At its undriven end, a vacuum's brush roller needs a piece that centres an ABS tube on a steel shaft. The tube is 18 mm outside and 12 mm inside; the shaft is 3.97 mm thick, runs right through, and enters a ball bearing whose face lies 5 mm beyond the tube's end. It turns at 1,300 rpm in dusty air with about 1.5 N across it, stays in place for the roller's life, and is needed 50,000 times a year.

The load is small, so what counts is running true. The cap is moulded in ABS, the tube's own material, so the two can be cemented.

A spigot 11.95 mm in diameter and 9 mm long enters the tube and tapers slightly, which helps it in and leaves room for cement. It is hollow, with a wall of about 1.6 mm, so it doesn't sink as it cools. A flange 21 mm across and 2 mm thick stops against the tube's end.

The shaft's hole is 4.09 mm at both mouths, 0.12 mm over the shaft, again for cement. A 6.4 mm hub lengthens that hole to 4.6 mm and ends 0.4 mm short of the bearing, so it can't rub. The tool parts under the flange and needs no slides.

The part in CadQuery (millimetres):

```python
"""Idle cap. ."""

import math

import cadquery as cq

WALL = 2.0
DRAFT = 0.6
LEAST_DRAFT = 0.55
CORE_D = 18
SHAFT_D = 3.97
CORE_WALL = 3


def narrowed(d, length, draft=DRAFT):
    """The radius that a disc of diameter d has after narrowing over the length by the draft."""
    return d / 2 - length * math.tan(math.radians(draft))


CORE_BORE = CORE_D - 2 * CORE_WALL
CAP_SPIGOT, SHAFT_SEAT = CORE_BORE - 0.05, SHAFT_D + 0.12  # with room for the cement

result = (
    cq.Workplane("XZ")
    .polyline(
        [
            (SHAFT_SEAT / 2, 0),
            (narrowed(CAP_SPIGOT - 3.2, 9), 0),
            ((CAP_SPIGOT - 3.2) / 2, -9),
            (narrowed(CAP_SPIGOT, 9, LEAST_DRAFT), -9),
            (CAP_SPIGOT / 2, 0),
            ((CORE_D + 3) / 2, 0),
            ((CORE_D + 3) / 2, WALL),
            (6.4 / 2, WALL),
            (narrowed(6.4, 4.6 - WALL), 4.6),
            (SHAFT_SEAT / 2, 4.6),
            (narrowed(SHAFT_SEAT, 2.3, LEAST_DRAFT), 2.3),
        ]
    )
    .close()
    .revolve(360, (0, 0), (0, 1))
)
```
